- The still face of a holding brake: twelve springs press a lined disc against it with 927 N in all.
- Datum: brake axis and the friction face.
- Lining: R35 to R42.
- It stands on three spacers, Ø10, on R48 at 30°, 150° and 270°. M5 threads lie in line behind them.
- A toothed hub, Ø56, turns through the middle.
- On the side away from the disc, a plastic ring carrier begins 6.1 mm from the friction face, also over the three screw places.
- Housing bore R56; between the screw places, leads pass from R53.5 outward.
- Make 4,000 a year.

Only 6.1 mm is free between the friction face and the carrier, screw heads included. A socket head would use nearly all of it, so the screws are countersunk. The plate can then be 4.5 mm thick and still leave 1.6 mm. An ISO 10642 head is up to 11.2 mm across its sharp edge, so it can stand (11.2 - 10.6) / 2 = 0.3 mm proud of its countersink; that leaves 1.3 mm over the screws.

That is stiff enough. Taken as a strip 23 × 4.5 mm held at screws 83 mm apart, a third of the spring force bends it by 309 × 83³ / (384 × 210,000 × 174) = 0.01 mm; its curve roughly doubles that.

The rim lies at R52.95 to clear the leads. The countersinks reach R53.3, past that rim, so a lobe of 7 mm radius surrounds each screw. The lobes end at R55, inside the housing. The 60 mm bore clears the hub by 2 mm. I cut the outline by laser from mild steel, drill and countersink it in a jig, and grind it flat for the lining.

CAD program (CadQuery, mm):

```python
"""Fixed plate."""

from math import cos, radians, sin
import cadquery as cq

CLEAR = {3: 3.4, 4: 4.5, 5: 5.5, 6: 6.6, 8: 9}
TRIPOD = (30, 150, 270)
REGISTER_D = 106
BRAKE_D = REGISTER_D - 0.1
BRAKE_BOLT_R = 48
FIXED_T = 4.5
FIXED_BORE_D = 60
FIXED_SINK_D, FIXED_LOBE_R = 10.6, 7                             # the screw heads stand at most 0.3 proud, clear of the ring carrier


def polar(r, angle):
    return r * cos(radians(angle)), r * sin(radians(angle))


BRAKE_BOLTS = [polar(BRAKE_BOLT_R, a) for a in TRIPOD]

plate = (
    cq.Workplane("XY")
    .circle(BRAKE_D / 2)
    .circle(FIXED_BORE_D / 2)
    .extrude(FIXED_T)
    .pushPoints(BRAKE_BOLTS)
    .circle(FIXED_LOBE_R)
    .extrude(FIXED_T)
    .faces(">Z")
    .workplane(origin=(0, 0, 0))
    .pushPoints(BRAKE_BOLTS)
    .cskHole(CLEAR[5], FIXED_SINK_D, 90)
)

result = plate
```
